Each of the two friction hinges of a fold-down screen needs a shaft, 6,000 a year in all. It turns with the screen and clamps the friction stack.

Take z = 0 at the inner face of the screen's bracket. Outward from there come the bracket (3.04), a friction washer (1.52), the fixed post (3.04, round hole 8.2), a second washer (1.52), disc springs (8.31 when squeezed, bore 8.2) and a thin M8 nut (4.0). Bracket and washers must turn with the shaft; their holes are 8.16 round with flats 6.12 apart. The post stands still.

The nut pulls 3200 N, and the post drags with 4 N m. Inward, a torsion spring surrounds the shaft. Its bore is 12 and shrinks to 11.6 when wound. A lug of the bracket, from z = −35.7 to −38.7, has a 10.3 hole to steady the far end. The washers are greased; the air is dry.

Two jobs meet in one turned piece: a clamp bolt outward and a spring mandrel inward. I make it of C45, sawn from bar, turned, with milled flats, and zinc-plated.

The outer end is 8 in diameter with an M8 thread and two flats 6 apart. The flats key bracket and washers to it, while the post's round hole lets it turn freely. The stack adds up to 21.4, so a length of 22.5 brings the thread 1 mm through the nut, with a 0.8 chamfer to start it. The flatted thread's core is about 32 mm², so 3200 N gives 100 MPa.

The inner end is 10 in diameter. Its step is the shoulder that the bracket is clamped against. It is 38.7 long and ends flush with the lug, which holds it with 0.15 of play a side. The wound spring keeps 0.8 clear all round, so it doesn't bind on the mandrel.

The part in CadQuery (millimetres):

```python
"""Pivot shaft."""

import cadquery as cq

T = 1.21
PLATE_T = 3.04
TRAY_X = 203
SHAFT_D, SHAFT_FLATS, SHAFT_L, MANDREL_D = 8, 6, 22.5, 10
WASHER_T = 1.52
POST_X = TRAY_X - T - PLATE_T
PIVOT_X = POST_X - WASHER_T - PLATE_T
STAY_X = 160
BUSH_L = 3
LUG_X = STAY_X - BUSH_L / 2 - PLATE_T
MANDREL_L = PIVOT_X - LUG_X

shaft = (
    cq.Workplane("XY")
    .circle(SHAFT_D / 2)  # M8
    .extrude(SHAFT_L)
    .faces(">Z")
    .edges()
    .chamfer(0.8)
)
flats = cq.Workplane("XY").rect(SHAFT_D, SHAFT_FLATS).extrude(SHAFT_L)
mandrel = cq.Workplane("XY").circle(MANDREL_D / 2).extrude(-MANDREL_L)

result = shaft.intersect(flats).union(mandrel)
```
